On the left shoulder of a pool robot's domed shell lies a shallow recess, about 138 mm long and 52 mm wide and 2.2 mm deep, whose outline and curved floor are given. This panel fills it, gives a wet hand some hold and covers the shell's fixing there.

Positions are x forward and y left of the robot's middle, z from the floor, in mm. At (124, 169) a 3.9 mm screw goes straight down through panel and shell into the chassis; the shell's seat is at z 158, in a well 13.5 across. At (36, 152) the shell has a 4 mm hole for locating. At (11, 167) a 3.5 mm vent in the shell must stay open. Sun and chlorine act on it all summer. 30,000 a year.

The panel is seen and sunlit, so it is moulded in ASA, which keeps its colour outdoors. It is 2.2 mm thick, the recess's depth, and lies flush with the dome. A 0.4 mm gap runs round its edge.

At the screw the panel dips into a cup 13 mm across with a 2 mm floor on the shell's seat. The screw's head sinks into a 9 mm well and clamps panel and shell together, so one screw does both jobs. At the other end a 4.06 mm peg presses lightly into the shell's hole and stops the panel from turning. A square tip wouldn't start readily in the smaller hole, so the tip has a 0.5 mm chamfer. A solid peg, 1.8 times as thick as the panel, would draw a sink mark into the seen face, so a 2.2 mm core runs from the tip to the panel's underside. It leaves the peg a wall of about 1 mm, less than half the panel's thickness.

Five curved ribs cross the panel for grip. They stand 1.5 mm proud and sink back into the surface at both ends, which leaves no edges to catch. A notch about 6.5 mm wide keeps the vent open. A flat 0.4 mm deep on the inner edge takes the moulding gate, so its stub can't touch the shell.

CAD program (FreeCAD, mm):

```python
"""Left shoulder panel."""

import math
import FreeCAD as App
import Part
from FreeCAD import Vector

DRAFT = 1  # degrees, moulded walls
CLEAR = 4.4
WELL = 9
WALL = 3
INLAY = 2.2  # thickness of the flush plates and depth of their recesses
SEAM = 0.4  # gap between neighbouring covers
HALF_WIDTH = 200
HALF_LENGTH = 215.5
SHELL_NET = [
    [(-216, 65, 20), (-216, 125, 20), (-216, 170, 20), (-216, 187, 20), (-215, 196, 20), (-210, 200, 20)],
    [(-215, 65, 60), (-215, 125, 60), (-215, 170, 60), (-215, 186, 60), (-214, 195, 60), (-209, 199, 60)],
    [(-210, 65, 93), (-208, 125, 93), (-210, 166, 95), (-211, 183, 97), (-211, 192, 97), (-207, 198, 96)],
    [(-190, 65, 133), (-180, 122, 130), (-166, 150, 128), (-165, 168, 124), (-165, 178, 123), (-164, 197, 123)],
    [(-148, 65, 171), (-142, 125, 166), (-130, 160, 164), (-123, 174, 148), (-121, 177, 139), (-120, 197, 139)],
    [(-82, 65, 205), (-78, 125, 204), (-71, 166, 195), (-68, 181, 168), (-66, 184, 152), (-65, 196, 151)],
    [(-11, 65, 217), (-9, 125, 214), (-7, 166, 206), (-5, 185, 186), (-4, 193, 166), (-3, 197, 152)],
    [(59, 65, 208), (58, 125, 205), (57, 167, 199), (55, 187, 184), (51, 194, 165), (49, 197, 151)],
    [(120, 65, 182), (119, 125, 180), (118, 169, 177), (115, 188, 168), (109, 195, 153), (104, 197, 141)],
    [(172, 65, 142), (172, 125, 142), (172, 172, 141), (171, 189, 138), (166, 196, 130), (161, 198, 122)],
    [(213, 65, 103), (213, 125, 103), (213, 172, 103), (213, 188, 103), (212, 196, 101), (207, 198, 97)],
    [(215, 65, 62), (215, 125, 62), (215, 172, 62), (215, 187, 62), (214, 196, 62), (209, 199, 61)],
    [(216, 65, 20), (216, 125, 20), (216, 172, 20), (216, 187, 20), (215, 196, 20), (210, 200, 20)],
]
FLANK_STEPS = [(0.95, 0.9), (0.85, 0.7), (0.7, 0.35)]  # the flat flank below each row, as shares of its x and its height
PANEL_OUTLINE = [(11, 166), (9, 175), (15, 183), (32, 186), (66, 187), (100, 186), (130, 180), (147, 168),
                 (144, 154), (120, 143), (82, 136), (46, 135), (25, 144), (15, 156)]
PANEL_RIBS = [(19, 146, 180), (37, 146, 181), (56, 147, 181), (77, 149, 180), (98, 152, 177)]  # least x, reached three quarters of the way out; inner and outer y
RIB_R, RIB_HEIGHT, RIB_SWEEP = 4, 1.5, 8
PANEL_NOTCH, PANEL_PEG = (11, 167), (36, 152)
PANEL_GATE = (60, 134.8)  # a flat 0.4 deep on the panels' inner edge keeps the gate's stub off the shell
FRONT_WELL = (124, 169, 155)
CUP_D, CUP_FLOOR = 13, 2  # the shoulder panel's screw cup
PEG_D = 4
PEG_TIP, PEG_LEAD, PEG_CORE = 194, 0.5, 2.2  # height of the peg's tip, its chamfer, and the core that prevents a sink mark


def slope(degrees):
    return math.tan(math.radians(degrees))


def cone(d, z0, z1, at, draft=DRAFT):
    """A boss or core pin along z, d across at z0 and narrower toward z1."""
    base, direction, height = Vector(at[0], at[1], z0), Vector(0, 0, z1 - z0), abs(z1 - z0)
    if not draft:
        return Part.makeCylinder(d / 2, height, base, direction)
    return Part.makeCone(d / 2, d / 2 - height * slope(draft), height, base, direction)


def shares(count, t):
    """The share of each control point in a cubic spline at t, from 0 to 1."""
    knots, t = [0] * 3 + [k / (count - 3) for k in range(count - 2)] + [1] * 3, min(max(t, 0), 1 - 1e-12)
    share = [float(a <= t < b) for a, b in zip(knots, knots[1:])]
    for degree in (1, 2, 3):
        rising = [s and s * (t - knots[i]) / (knots[i + degree] - knots[i]) for i, s in enumerate(share)]
        share = [rising[i] + share[i + 1] - rising[i + 1] for i in range(len(share) - 1)]
    return [(i, s) for i, s in enumerate(share) if s]


def spot(net, u, v, depth=0):
    """The point of a net's surface, or the one that lies depth under it."""
    def at(a, b):
        point, columns = Vector(), shares(len(net[0]), b)
        for i, s in shares(len(net), a):
            for j, t in columns:
                point = point + Vector(*net[i][j]) * (s * t)
        return point

    step = 1e-4
    if not depth:
        return at(u, v)
    normal = (at(u + step, v) - at(u - step, v)).cross(at(u, v + step) - at(u, v - step)).normalize()
    return at(u, v) - normal * depth


def sculpted(surface):
    """A solid closed under an arched surface whose two ends lie level."""
    sheet = surface.toShape()
    ends = [e.Curve.toShape() for e in sheet.Edges if e.BoundBox.ZLength < 1]
    left, right = [e.Curve.toShape() for e in sheet.Edges if e.BoundBox.ZLength >= 1]
    faces = [sheet, Part.makeRuledSurface(left, right)]
    for end in ends:
        chord = Part.makeLine(end.Vertexes[0].Point, end.Vertexes[-1].Point)
        faces.append(Part.Face(Part.Wire([end, chord])))
    skinned = Part.makeCompound(faces)
    skinned.sewShape()
    return Part.makeSolid(skinned.Shells[0])


def both_halves(rows):
    return [[*((x, -y, z) for x, y, z in row[::-1]), (row[0][0], 0, row[0][2]), *row] for row in rows]


def dome(net, depth, sections, points):
    """A net's surface, moved in by depth; its first and last sections lie level."""
    rows = [[spot(net, i / sections, j / points, depth) for j in range(points + 1)] for i in range(sections + 1)]
    for end in (0, -1):
        rows[end] = [Vector(p.x, p.y, net[end][0][2] - depth) for p in rows[end]]
    surface = Part.BSplineSurface()
    surface.approximate(Points=rows, DegMin=3, DegMax=3, Continuity=2, Tolerance=0.05, ParamType="ChordLength")
    return surface


def flank(row):
    (x, _, z), low = row[-1], SHELL_NET[0][0][2]
    return [(x * along, HALF_WIDTH - (z - low) * up * slope(DRAFT), low + (z - low) * up) for along, up in FLANK_STEPS]


SHELL_SURFACE = both_halves([row + flank(row) for row in SHELL_NET])
SKIN = dome(SHELL_SURFACE, 0, 36, 56)


def on_skin(x, y):
    """The point of the skin over x and y, and the normal there."""
    hit = Part.LineSegment(Vector(x, y, 100), Vector(x, y, 300)).intersectCS(SKIN)[0][0]
    top = Vector(hit.X, hit.Y, hit.Z)
    normal = SKIN.normal(*SKIN.parameter(top))
    return top, normal if normal.z > 0 else normal * -1


def pocket(outline, by):
    """A smooth outline on the shell's +y side, grown by that much. Its wall stands square to the shell wherever that leaves draft."""
    around, rings, steps = list(zip(outline[-1:] + outline[:-1], outline, outline[1:] + outline[:1])), [[], [], [], []], [0]
    turn = math.copysign(1, sum(p[0] * b[1] - p[1] * b[0] for _, p, b in around))
    for a, p, b in around:
        top, normal = on_skin(*p)
        out = Vector(b[1] - a[1], a[0] - b[0], 0).normalize() * turn
        lean = max(normal.dot(out) / normal.z, slope(4))
        up, across = (out * lean + Vector(0, 0, 1)).normalize(), (out - Vector(0, 0, lean)).normalize()
        low, high = (top + across * by + up * h for h in (-8, 3))
        for ring, point in zip(rings, (Vector(low.x, low.y, 90), low, high, Vector(high.x, high.y, 230))):
            ring.append(point)
        steps.append(steps[-1] + math.dist(p, b))
    wires = []
    for ring in rings:
        curve = Part.BSplineCurve()
        curve.interpolate(Points=ring, PeriodicFlag=True, Parameters=steps)
        first, last, length = curve.FirstParameter, curve.LastParameter, curve.length()
        cuts = [first, *(curve.parameterAtDistance(length * k / 4, first) for k in (1, 2, 3)), last]
        wires.append(Part.Wire([curve.toShape(a, b) for a, b in zip(cuts, cuts[1:])]))
    return Part.makeLoft(wires, True, True)


def panel_outline():
    notch = cone(6, 230, 120, PANEL_NOTCH, -DRAFT / 2)
    gate = Part.makeBox(HALF_LENGTH, PANEL_GATE[1], 160, Vector(0, 0, 80))
    return pocket(PANEL_OUTLINE, -SEAM).cut(notch).cut(gate)


def panel_rib(x, inner, outer):
    """A curved grip rib that rises out of the panel and sinks into it again."""
    points = []
    for t in (-1, -0.5, 0, 0.5, 1):
        top, normal = on_skin(x + RIB_SWEEP * (t - 0.5) ** 2 / 1.5, (inner + outer) / 2 + t * (outer - inner) / 2)
        points.append(top - normal * (RIB_R - RIB_HEIGHT + (RIB_HEIGHT + 0.3) * t**4))
    curve = Part.BSplineCurve()
    curve.interpolate(points)
    path = curve.toShape()
    along = path.tangentAt(path.FirstParameter)
    down = along.cross(Vector(1, 0, 0)).normalize()
    profile = Part.Wire([Part.makeCircle(RIB_R)])
    profile.Placement = App.Placement(points[0], App.Rotation(down, along.cross(down), along, "ZXY"))
    return Part.Wire([path]).makePipeShell([profile], True, False)


def panel_outside():
    x, y, z = FRONT_WELL
    outside = sculpted(SKIN).fuse([panel_rib(*r) for r in PANEL_RIBS])
    return outside.cut(cone(WELL, z + WALL + CUP_FLOOR, 200, (x, y), -DRAFT))


def hollow_peg():
    """The peg that locates the panel, with a lead-in at its tip; the panel's underside closes its core."""
    d, neck = PEG_D + 0.06, PEG_TIP + PEG_LEAD
    peg = cone(d, neck, 210, PANEL_PEG, 0).fuse(cone(d, neck, PEG_TIP, PANEL_PEG, 45))
    return peg.cut(cone(PEG_CORE, PEG_TIP, 210, PANEL_PEG))


def panel_room():
    x, y, z = FRONT_WELL
    room = sculpted(dome(SHELL_SURFACE, INLAY, 36, 56))
    return room.cut(cone(CUP_D, z + WALL, 200, (x, y), -DRAFT)).cut(hollow_peg())


def panel_hole():
    x, y, z = FRONT_WELL
    return cone(CLEAR, z + 2, z + 6, (x, y), 0)


panel = panel_outline().common(panel_outside())
panel = panel.cut(panel_room())
panel = panel.cut(panel_hole())

result = panel
Part.show(result)
```
